We need the cross beam of a fixed-bridge mill, 200 a year. Datum: x from the middle, y up from midway between the rails, z forward from the rail face.

- Rails 15 wide, 600 long: y ±50, M4 at 60 pitch.
- Screw: y 0, z 3. Supports, 60 wide, on z −22: M6 at y ±23, x −275, 233, 246. Motor bracket on z −30 from x 269 to 311: M5 at y ±22, x 275, 286. Switch M8 × 1 at x 207, y 17.
- Columns, 44 wide, meet y −79 at x ±234, z 0 to −102: M8 at x ±223, ±245, z −52, −88. One 6 mm pin at x −234, z −70.
- End plates at x ±311: M6 at y ±60, z −10 and y ±19, z −45.
- Chain tray on y 34, z −84 to −102: M4 at x −170, −60, 50, 160, 270, z −95.
- Cable duct on the back, z −102: M3 at x −225, −243, y −73.
- Motor cable: a 12 mm hole through the right end at y 0, z −48, in line with the end plate's.

Strips and clips follow your threads. The head weighs 21 kg; 310 N acts 209 forward, 198 below.

Bending and twist govern, so I put the iron in a 32 mm front web with flanges behind it, cast in grey iron. The back stays open in five cells with 7 mm ribs: simple to core and handy for cables, at the cost of much torsional stiffness.

Even counting only two flanges, 6 mm thick and 102 mm deep, 310 N at mid-span bends it 310 × 468³ / (48 × 110,000 × 1.06 million) ≈ 0.006 mm.

Twist moves the cutter more. 310 N fore or aft, 198 below, puts 61,400 N mm into the beam, half toward each column. Counting only the iron below and above the screw's channel, about 49 × 32 and 38 × 27 mm, the torsion constant is 0.46 million mm⁴, and mid-span turns 30,700 × 234 / (44,000 × 0.46 million) ≈ 0.00035 rad. With the cutter 198 below and 209 forward, that is up to 0.07 mm fore or aft and 0.07 mm up or down, 0.10 mm in all. So the open back, not bending, limits heavy cuts.

The screw's channel leaves 10 mm of web. The end cells have a 41 mm web, because the motor bracket sits 8 mm lower; 11 mm remain there.

A 2.5 mm shoulder locates the upper rail, and the channel's lower wall lines up the supports and bracket. The column bolts go in from above through 14 mm bores. Their seats are cut below the cast skin, with 8 mm of iron under the heads.

The part in build123d (millimetres):

```python
"""Beam."""

from collections import namedtuple
from functools import cache
from build123d import *

UP, DOWN, RIGHT, LEFT, BACK, FRONT = (0, 0, 1), (0, 0, -1), (1, 0, 0), (-1, 0, 0), (0, 1, 0), (0, -1, 0)
SIDES = (-1, 1)
CUT = Mode.SUBTRACT
PITCH = {3: 0.5, 4: 0.7, 5: 0.8, 6: 1, 8: 1.25, 10: 1.5}  # ISO metric coarse
CLEAR = {3: 3.4, 4: 4.5, 5: 5.5, 6: 6.6, 8: 9, 10: 11}
SEAT = {4: 8, 5: 9.5, 6: 11, 8: 14, 10: 18}  # counterbores for ISO 4762 heads
STOCK, DRAFT, CORE_DRAFT = 3, 1, 1.5  # sand castings: machining stock, draft outside and in pockets
DOWEL_D = 6
Y_RANGE, X_RANGE, Z_RANGE = (-177, 233), (-40, 370), (-85, 35)
BASE_W = 512
BASE_H = 107
SHOULDER = 2.5  # the upper rail lies against it
BLOCK_SHOULDER = 3  # each carriage lies against its blocks' sides
COLUMN_T = 44
COLUMN_FRONT = 494
COLUMN_BACK = 596
BEAM_L, BEAM_H, BEAM_Z = 622, 158, 424
BEAM_WEB, BEAM_END_WEB, BEAM_RIB_TOP, BEAM_FLANGE, BEAM_RIB, BEAM_CELLS = 32, 41, 80, 11, 7, 5
BEAM_GRIP = 8  # the iron under the heads of the bolts into the columns, whose seats are cut below the cast skin
BEAM_TOP, BEAM_SHELF, BEAM_LIP, TRAY_SEAT_W = 70, 34, 21, 18  # the casting's top behind the strip, and the shelf for the chain
X_GAUGE = 100
CABLE_HOLE = 12
BEAM_CABLE_Z = -48
CLIPS_X = (140, 0, -140)
CLIP_SCREW_Z = 350
LINK_PITCH = 26
LINK_H = 21
END_SCREW = (27, 9)
TRAY_SCREW_X = (-170, -60, 50, 160, 270)
DUCT_TOP, DUCT_LINKS = 324, 5
Guide = namedtuple("Guide", "w h m bore seat sink block_w block_l body_l block_h gap holes thread")
HG15 = Guide(15, 15, 4, 4.5, 7.5, 5.3, 34, 61.4, 39.4, 28, 4.3, (26, 26), 5)
LONG_RAIL = 600
RAIL_PITCH = 60
NUT_L = 50
HOUSING_Z = (-19, 22)
SUPPORT_W = 60
AXIS_H = 25
SUPPORT_BOLTS = 46
BK_COVER = 5
BF_L = 20
BUFFER_T = 12
BACKING = (17, 30, 3)  # the washer that keeps a buffer out of the BF12's bore
BRACKET_Z = (-33, 29)
BRACKET_STEP = 30
RECESS, BRACKET_SEAT_R = (-SUPPORT_W / 2, SUPPORT_W / 2 + 2), 11  # supports and motor bracket lie against its first wall, which puts them in line
SWITCH_AT = (-20, 17)
COLUMN_X = (BASE_W - COLUMN_T) / 2
COLUMN_H = BEAM_Z - BEAM_H / 2 - BASE_H
BEAM_DEPTH = COLUMN_BACK - COLUMN_FRONT
NUT_HOME = -(BK_COVER + BUFFER_T + NUT_L)  # the nut's flange when it meets the buffer at the motor end
NUT_AT = [NUT_HOME - travel[1] for travel in (Y_RANGE, X_RANGE, Z_RANGE)]
NUT_FAR = [nut + travel[0] for nut, travel in zip(NUT_AT, (Y_RANGE, X_RANGE, Z_RANGE))]
BF_AT = NUT_FAR[0] - BUFFER_T - BACKING[2] - BF_L / 2
X_SHOULDER = 227
FACING = Rot(90, 0, 0)
AT_COLUMNS = [Pos(s * COLUMN_X, 0, BASE_H) for s in SIDES]
AT_BEAM = Pos(0, COLUMN_FRONT, BEAM_Z) * FACING
X_DRIVE = Pos(X_SHOULDER, 0, HG15.block_h - BLOCK_SHOULDER - HOUSING_Z[1])  # in the beam
X_RAILS = [Pos(0, s * X_GAUGE / 2, 0) for s in SIDES]  # in the beam


def mid(pair):
    return (pair[0] + pair[1]) / 2


def span(pair):
    return abs(pair[1] - pair[0])


def across(size):
    return (-size / 2, size / 2)


def grid(xs, ys, zs):
    """Every point with one of these x, y and z; each is a number or a list."""
    xs, ys, zs = ([v] if isinstance(v, (int, float)) else v for v in (xs, ys, zs))
    return [(x, y, z) for x in xs for y in ys for z in zs]


def spots(places, points):
    """The points, moved to one place or to each of several."""
    return [tuple(round(v, 3) for v in (place * Pos(*p)).position) for place in (places if isinstance(places, list) else [places]) for p in points]


def lifted(points, way, by):
    return [tuple(Vector(p) + Vector(way) * by) for p in points]


def rail_holes(length, z=0):
    count = (length - 10) // RAIL_PITCH + 1
    return grid([RAIL_PITCH * (k - (count - 1) / 2) for k in range(count)], 0, z)


Taps = namedtuple("Taps", "points way m depth through pitch", defaults=(False, None))
Bolts = namedtuple("Bolts", "points way m depth sink seat", defaults=(0, None))  # clearance holes, counterbored by "sink"
Bores = namedtuple("Bores", "points way d depth")
BK_HOLES = grid((6, 19), across(SUPPORT_BOLTS), -AXIS_H)
BF_HOLES = grid(BF_AT, across(SUPPORT_BOLTS), -AXIS_H)
BRACKET_HOLES = grid((48, 59), across(44), BRACKET_Z[0])
SWITCH_HOLE = grid(*SWITCH_AT, -AXIS_H)
TOP_BOLTS, TOP_DOWEL = grid(across(22), (546, 582), COLUMN_H), grid(0, 564, COLUMN_H)  # the beam is swung square about the left column's dowel
END_BOLTS = grid(BEAM_L / 2, across(120), -10) + grid(BEAM_L / 2, across(38), -45)
STRIP_SCREWS = grid((-280, -140, 0, 140, 280), 13 - BEAM_H / 2, 0)
TRAY_SCREWS = grid(TRAY_SCREW_X, COLUMN_BACK - 7, BEAM_Z + BEAM_SHELF)
CLIP_SCREWS = grid(CLIPS_X, COLUMN_BACK, CLIP_SCREW_Z)
DUCT = [Location(Plane((-COLUMN_X, COLUMN_BACK + LINK_H / 2, DUCT_TOP - k * LINK_PITCH), x_dir=DOWN, z_dir=BACK)) for k in range(DUCT_LINKS + 1)]
FIRST_END_SCREWS = grid(-END_SCREW[0], across(2 * END_SCREW[1]), -LINK_H / 2)


def inside(frame, points):
    """Points of the machine, as the piece at that frame has them."""
    return spots(frame.inverse(), points)


BEAM_HOLES = {
    "X rails": Taps(spots(X_RAILS, rail_holes(LONG_RAIL)), UP, 4, 9),
    "fixed support": Taps(spots(X_DRIVE, BK_HOLES), UP, 6, 11),
    "floating support": Taps(spots(X_DRIVE, BF_HOLES), UP, 6, 11),
    "motor bracket": Taps(spots(X_DRIVE, BRACKET_HOLES), UP, 5, 15, True),
    "home switch": Taps(spots(X_DRIVE, SWITCH_HOLE), UP, 8, 19, True, 1),
    "strips": Taps(spots([Pos(), Rot(0, 0, 180)], STRIP_SCREWS), UP, 4, 8),
    "column dowel": Bores(inside(AT_BEAM, spots(AT_COLUMNS[0], TOP_DOWEL)), FRONT, DOWEL_D, 14),
    "column bolts": Bolts(lifted(inside(AT_BEAM, spots(AT_COLUMNS, TOP_BOLTS)), BACK, BEAM_H / 2 + BEAM_SHELF + 5), BACK, 8, BEAM_H / 2 + BEAM_SHELF + 5, BEAM_H / 2 + BEAM_SHELF + 5 - BEAM_GRIP),
    "tray": Taps(inside(AT_BEAM, TRAY_SCREWS), BACK, 4, 11, True),
    "right end plate": Taps(END_BOLTS, RIGHT, 6, 16),
    "left end plate": Taps(spots(Rot(0, 0, 180), END_BOLTS), LEFT, 6, 16),
    "motor cable": Bores([(BEAM_L / 2, 0, BEAM_CABLE_Z)], RIGHT, CABLE_HOLE, 16),
    "duct and clips": Taps(inside(AT_BEAM, spots(DUCT[0], FIRST_END_SCREWS) + CLIP_SCREWS), DOWN, 3, 7)}


def facing(points, way):
    return [Location(Plane(origin=p, z_dir=way)) for p in points]


def block(x, y, z, mode=Mode.ADD):
    """A box between three pairs of coordinates."""
    with Locations((mid(x), mid(y), mid(z))):
        Box(span(x), span(y), span(z), mode=mode)


def rounds(points, way, d, depth, mode=CUT):
    """Cylinders that go in from the points, against way."""
    with Locations(*facing(points, way)):
        Cylinder(d / 2, depth, align=(Align.CENTER, Align.CENTER, Align.MAX), mode=mode)


def drilled(*sets):
    """Cuts sets of tapped, clearance and plain holes. A blind tap's core goes 2.5 pitches deeper."""
    for holes in sets:
        if isinstance(holes, Taps):
            pitch = holes.pitch or PITCH[holes.m]
            rounds(holes.points, holes.way, holes.m, holes.depth + 2 * holes.through)
            if not holes.through:
                rounds(holes.points, holes.way, holes.m - pitch, holes.depth + 2.5 * pitch)
        elif isinstance(holes, Bolts):
            rounds(holes.points, holes.way, CLEAR[holes.m], holes.depth)
            if holes.sink:
                rounds(holes.points, holes.way, holes.seat or SEAT[holes.m], holes.sink)
        else:
            rounds(*holes)


def outline(corners, radii=None, plane=Plane.XY):
    """A polygon, with the corners of the numbers in radii rounded."""
    with BuildSketch(plane) as sketch:
        turning = sum(a[0] * b[1] - a[1] * b[0] for a, b in zip(corners, [*corners[1:], corners[0]]))
        Polygon(*(corners if turning > 0 else corners[::-1]), align=None)
        for k, radius in (radii or {}).items():
            fillet(sketch.vertices().sort_by_distance((*corners[k], 0))[0], radius)
    return sketch.sketch


def mirrored(half):
    return [*half, *[(-x, y) for x, y in half[::-1] if x]]


def drafted(x, y, z, corner, taper=DRAFT, root=0):
    """A cast block or pocket: x by y at z[0], narrowing to z[1], where root rounds its edges."""
    with BuildPart() as piece:
        with BuildSketch(Plane((mid(x), mid(y), z[0]), x_dir=RIGHT, z_dir=UP if z[1] > z[0] else DOWN)):
            RectangleRounded(span(x), span(y), corner)
        extrude(amount=span(z), taper=taper)
        if root:
            fillet(piece.edges().group_by(Axis.Z)[-1 if z[1] > z[0] else 0], root)
    return piece.part


BEAM_PARTING = X_DRIVE.position.Z - AXIS_H + STOCK


@cache
def cast_beam():
    grown_x, grown_y = across(BEAM_L + 2 * STOCK + 2), (-BEAM_H / 2 - STOCK - 1.5, BEAM_TOP + 0.5)
    front, back, recess = SHOULDER + STOCK, -BEAM_DEPTH - STOCK, span(RECESS) / 2 - STOCK
    hollow = (BEAM_FLANGE - BEAM_H / 2, BEAM_SHELF - BEAM_FLANGE + 3)
    cell = (BEAM_L - 2 * BEAM_FLANGE + BEAM_RIB) / BEAM_CELLS
    shelf = [(BEAM_H, 1 - BEAM_LIP), (BEAM_TOP, -BEAM_LIP), (BEAM_SHELF + 4, -BEAM_WEB), (BEAM_SHELF + 2.5, back - 1), (BEAM_H, back - 1)]
    with BuildPart() as beam:
        add(drafted(grown_x, grown_y, (BEAM_PARTING, front), 3))
        add(drafted(grown_x, grown_y, (BEAM_PARTING, back), 3))
        extrude(outline(shelf, {2: 4}, Plane.YZ), amount=BEAM_L, both=True, mode=CUT)
        channel = [(mid(RECESS) + y, z) for y, z in mirrored([(recess - 0.5, BEAM_PARTING), (recess + 0.5, front + 1)])]
        extrude(outline(channel, {0: 4, 3: 4}, Plane.YZ), amount=BEAM_L, both=True, mode=CUT)
        add(drafted(across(BEAM_L + 80), (hollow[0] - 1.5, hollow[1] + 1.5), (back, -BEAM_RIB_TOP), 10, CORE_DRAFT), mode=CUT)
        for k in range(BEAM_CELLS):
            x = BEAM_FLANGE - BEAM_L / 2 + k * cell
            add(drafted((x, x + cell - BEAM_RIB), hollow, (-BEAM_RIB_TOP, -BEAM_END_WEB if k in (0, BEAM_CELLS - 1) else -BEAM_WEB), 10, CORE_DRAFT, 4), mode=CUT)
    return beam.part


with BuildPart() as beam:
    add(cast_beam())
    block(across(BEAM_L), (-BEAM_H / 2, BEAM_H), (-BEAM_DEPTH, SHOULDER), Mode.INTERSECT)
    length, seat = across(BEAM_L + 2), X_DRIVE.position.Z
    block(length, (-BEAM_H, 0), (0, SHOULDER), CUT)
    block(length, ((X_GAUGE - HG15.w) / 2, BEAM_H), (0, SHOULDER), CUT)
    block(length, RECESS, (seat - AXIS_H, SHOULDER), CUT)
    with BuildSketch(Plane.XY.offset(seat + BRACKET_Z[0])):  # the motor bracket's seat
        with Locations((X_SHOULDER + BRACKET_STEP, mid(RECESS))):
            RectangleRounded(80, span(RECESS), BRACKET_SEAT_R, align=(Align.MIN, Align.CENTER))
    extrude(amount=10, mode=CUT)
    block(length, (BEAM_SHELF, BEAM_H), (-BEAM_DEPTH, TRAY_SEAT_W - BEAM_DEPTH), CUT)
    drilled(*BEAM_HOLES.values())

result = beam.part
```
